This shaft takes a flipper drive's torque from a dry motor case out into the sea. Distances in mm from the gearhead's face:

- 4 to 31.5: hardened clutch sleeve, which needs an end stop. Its tolerance ring, 21 outside, lies at 8 to 30 and slips at 36 to 42 N·m.
- 4 to 19: plain bush, bore 24. The ring swells what it grips by about 0.02.
- 27 to 36: potentiometer rotor, bore 26, with a flat 12.2 from the axis.
- 38 to 50: ball bearing, bore 20, slid on from the outer end and held by a circlip.
- 53 to 67: two lip seals for a 20 shaft.
- 67.5 to 89.5: belt pinion, bore 18, on a 6 × 6 × 20 key, held by an M6 end screw.

Belt pull is 1,650 N at 80. Outside pressure is 0.1 MPa. Eight a year.

The clutch ring sits inside the shaft and the bush outside it, so only 1.5 mm of wall lies between them. The ring's grip is estimated to put 270 MPa into that wall, still to be tested. Annealed 316 yields near 200 MPa, so I turn the shaft from 17-4PH.

The 21 mm bore ends at 31.5 mm, and its floor stops the sleeve. The journal is 23.96 mm, to leave room for swelling. A 26 mm collar carries the potentiometer on its flat and is the bearing's shoulder.

Past the bearing comes the circlip's groove, 19 mm across. Belt pull acts 30 mm further out: 50 N·m, or 74 MPa in bending.

The seals' land is hard-chromed and lapped to 19.95 mm, so the bearing slides over it. The 18 mm stub ends at 89 mm, half a millimetre short of the pinion's seat, so the M6 screw clamps the pinion. At 42 N·m the key sees 133 MPa in the pinion.

The model, in FreeCAD:

```python
"""Swing output shaft."""

import math

import FreeCAD as App
import Part
from FreeCAD import Vector

PULLEY_W = 22
PINION_FLANGE_T = 1.5
PINION_W = PULLEY_W + 2 * PINION_FLANGE_T
KEY_B, KEY_L, KEY_SHAFT = 6, 20, 3.5  # DIN 6885 A; as the clutch slips 220 MPa on hardened steel, and 135 in the pinion
NOSE_L = 67
JOURNAL, PLAY = 24, 0.04  # journal e6, as the clutch swells it by 0.02
PINION_RECESS = 3
GEAR_SCREW_HEAD = 4
NOSE_WEB = 4
NOSE_SEALS = 2
GEAR_SHAFT_L = 31
POT_L = 9
POT_BORE_D = 26
POT_FLAT = 12.2
CLUTCH_BORE_D = 21
MAIN_BORE, MAIN_WIDTH = 20, 12  # 6004, stainless, in the hubs and the noses; each lies in grease behind lip seals
SEAL_W = 7
CLIP_ROOM = 3
SHAFT_GROOVE_D = 19
SHAFT_GROOVE_W = 1.3
TAIL_BUSH_L = 15
SLEEVE_FROM, STUB_D, OUTPUT_LAND_D = 4, 18, 19.95  # output shaft; the bearing slides over the seals' land
TAIL_BUSH_END = SLEEVE_FROM + TAIL_BUSH_L
POT_AT = TAIL_BUSH_END + NOSE_WEB + GEAR_SCREW_HEAD
UP = Vector(0, 0, 1)
DOWN = Vector(0, 0, -1)
THREAD_D, THREAD_PITCH, THREAD_DEPTH = 6, 1, 12


def tapped(at, along, d, pitch, depth):
    """A thread of that depth; its core hole goes three pitches deeper."""
    r = (d - pitch) / 2
    core_depth = depth + 3 * pitch
    return [
        Part.makeCylinder(d / 2, depth, at, along),
        Part.makeCylinder(r, core_depth, at, along),
        Part.makeCone(r, 0, 0.6 * r, at + along * core_depth, along),
    ]


def chamfered(profile):
    """The corners (r, z) of a turned section; a third number breaks that corner."""
    points = []
    for before, (r, z, *cut), after in zip(profile[-1:] + profile[:-1], profile, profile[1:] + profile[:1]):
        for other in (before, after) if cut else ():
            share = cut[0] / math.dist((r, z), other[:2])
            points.append((r + (other[0] - r) * share, z + (other[1] - z) * share))
        points += [] if cut else [(r, z)]
    return points


def section(profile):
    points = [Vector(r, 0, z) for r, z in chamfered(profile)]
    return Part.Face(Part.makePolygon(points + points[:1]))


def key_slot(b, length, x, z):
    """The keyway, from its floor at x out through the shaft's side toward +X."""
    r = b / 2
    low, high = z - length / 2 + r, z + length / 2 - r
    a, b, c, d = Vector(x, -r, low), Vector(x, -r, high), Vector(x, r, high), Vector(x, r, low)
    outline = Part.Wire([
        Part.LineSegment(a, b).toShape(),
        Part.Arc(b, Vector(x, 0, high + r), c).toShape(),
        Part.LineSegment(c, d).toShape(),
        Part.Arc(d, Vector(x, 0, low - r), a).toShape(),
    ])
    return Part.Face(outline).extrude(Vector(STUB_D, 0, 0))


stub_length = PINION_W - PINION_RECESS - 0.5
bearing_at = NOSE_L - NOSE_SEALS * SEAL_W - CLIP_ROOM - MAIN_WIDTH

SLEEVE_FLOOR, JOURNAL_TO, POT_SEAT_TO = GEAR_SHAFT_L + 0.5, TAIL_BUSH_END + 0.5, POT_AT + POT_L + 0.5

journal_d = JOURNAL - PLAY
groove_from = bearing_at + MAIN_WIDTH
land_from = groove_from + SHAFT_GROOVE_W

# from the gearhead's face
stub, end, r, land = NOSE_L + 0.5, NOSE_L + 0.5 + stub_length, MAIN_BORE / 2, OUTPUT_LAND_D / 2
bore, collar = CLUTCH_BORE_D / 2, POT_BORE_D / 2
output_profile = [
    (0, SLEEVE_FLOOR),
    (bore, SLEEVE_FLOOR),
    (bore, SLEEVE_FROM, 0.4),
    (journal_d / 2, SLEEVE_FROM, 0.5),
    (journal_d / 2, JOURNAL_TO),
    (collar, JOURNAL_TO, 0.3),
    (collar, bearing_at, 0.3),
    (r, bearing_at),
    (r, groove_from),
    (SHAFT_GROOVE_D / 2, groove_from),
    (SHAFT_GROOVE_D / 2, land_from),
    (land, land_from),
    (land, stub, 0.3),
    (STUB_D / 2, stub),
    (STUB_D / 2, end, 0.4),
    (0, end),
]
output_key_at = stub + stub_length / 2

shaft = section(output_profile).revolve(Vector(0, 0, 0), UP, 360)
shaft = shaft.cut(key_slot(KEY_B, KEY_L, STUB_D / 2 - KEY_SHAFT, output_key_at))
shaft = shaft.cut(Part.makeBox(POT_BORE_D, POT_BORE_D, POT_SEAT_TO, Vector(POT_FLAT, -POT_BORE_D / 2, 0)))  # drives the potentiometer
for cutter in tapped(Vector(0, 0, end), DOWN, THREAD_D, THREAD_PITCH, THREAD_DEPTH):
    shaft = shaft.cut(cutter)

result = shaft.removeSplitter()
Part.show(result)
```
